Two small ball bearings, 10 × 19 × 5 mm, carry a short gear shaft in a robot's wrist. One screw at the shaft's end pulls a gear, both inner rings and a shaft collar together with up to 4 kN. Something must pass that force from one inner ring to the other, so that it never goes through the balls.

The shaft is 10.01 mm across. The facing sides of the inner rings must end up 24.5 mm apart; the housing's shoulders for the outer rings are 24.4 mm apart. At their faces the inner rings measure about 12.9 mm outside. The housing's bore between the bearings is 16.5 mm and does not turn, while the shaft runs at 3000 rpm in grease.

Each robot has two of these places, which makes 400 pieces a year.

The part is a plain tube round the shaft, 24.5 mm long. That is 0.1 mm more than the distance between the housing's shoulders, so the outer bearing's outer ring stands off its shoulder and the two bearings are not forced against each other.

Outside it is 12.8 mm, just within the inner rings' faces. It cannot rub on a seal or an outer ring, and it clears the fixed bore by 1.85 mm all round. The bore of 10.1 mm slides over the shaft without a fit.

Chamfers of 0.3 mm leave 27 mm² of end face. At 4 kN that is about 150 MPa, which C45 carries without hardening. It is turned from bar. Length and square ends are what matter, because a slanting end would tilt the rings.

The model, in FreeCAD:

```python
"""Twist spacer."""

import FreeCAD as App
import Part
from FreeCAD import Vector


def tube(d_in, d_out, z0, z1, edge):
    base = Vector(0, 0, z0)
    outer = Part.makeCylinder(d_out / 2, z1 - z0, base)
    bore = Part.makeCylinder(d_in / 2, z1 - z0, base)
    body = outer.cut(bore)
    rims = [e for e in body.Edges if isinstance(e.Curve, Part.Circle)]
    return body.makeChamfer(edge, rims)


SMALL_MITRE_Z1 = 21
CROSS_BEARING = (10, 19, 5)
TRAIN_HUB = 57
SLEEVE_IN = SMALL_MITRE_Z1 + 1.5


def spacer(inner):
    """Between the two inner rings, so that the gear's end screw clamps past the balls."""
    return tube(CROSS_BEARING[0] + 0.1, 12.8, inner + CROSS_BEARING[2], TRAIN_HUB - CROSS_BEARING[2], 0.3)


result = spacer(SLEEVE_IN)
Part.show(result)
```
